Each flank of a mobile robot has a round signal lamp whose light must show only as a ring, so its middle needs an opaque lid; with two a machine, that is 400 a year. The lid drops into a clear ring with a recess 182.2 mm across and 2 mm deep, round a 170 mm opening, and is glued there for good. Lamps and wires lie behind the opening, knees and cleaning cloths touch the front, and nothing may stand more than 10 mm out from the recess floor.

The lid is seen from all sides and never opened, so it should have no screws and no visible gate. I mould it in ivory ABS, coloured through and 3 mm thick. That alone doesn't keep the light in, for so pale a plastic still glows with lamps close behind it. So the underside is painted matt black inside the glue land, and the glue is black too. The gate is at the rim.

At 181.6 mm across it has 0.3 mm of play all round in the recess, and 0.15 mm with the largest lid. A moulding needs that much: ABS of this width can come out some 0.3 mm over or under size, and a lid over 182.2 mm won't drop in. Were it 182 mm across, the largest would be 0.1 mm too wide. The underside is flat from about 85 mm radius outward, which gives a glue land some 6 mm wide on the ring's ledge.

Inside that land the wall rises as a shallow dome, 5 mm high underneath and 8 mm outside, so it stays within the 10 mm allowed. A flat disc of this width would give under a knee and show every trace of warp; the crown stiffens it and hides both. The rim is 2.3 mm high, so it stands just proud of the 2 mm recess. With no ribs or bosses behind, the face has no sink marks.

The model, in CadQuery:

```python
"""Disc cover: ivory ABS, painted matt black underneath within RING_BORE, and set in black glue."""

import cadquery as cq

DISC_COVER_D = 181.6  # 0.3 of play all round in the ring's 182.2 recess, as the moulding varies by 0.3 across
RING_BORE = 170
COVER_T, COVER_CROWN = 3, 5


def cover_form(lift, r):
    """The dome under the disc's cover, out to radius r."""
    drop = COVER_CROWN * (2 * r / RING_BORE) ** 2
    radius = (r**2 + drop**2) / (2 * drop)
    return cq.Workplane("XY", origin=(0, 0, COVER_CROWN + lift - radius)).sphere(radius)


cover = (
    cq.Workplane("XY")
    .circle(DISC_COVER_D / 2)
    .extrude(COVER_CROWN + COVER_T + 1)
    .intersect(cover_form(COVER_T, DISC_COVER_D / 2))
    .cut(cover_form(0, DISC_COVER_D / 2 + 10))
)

result = cover
```
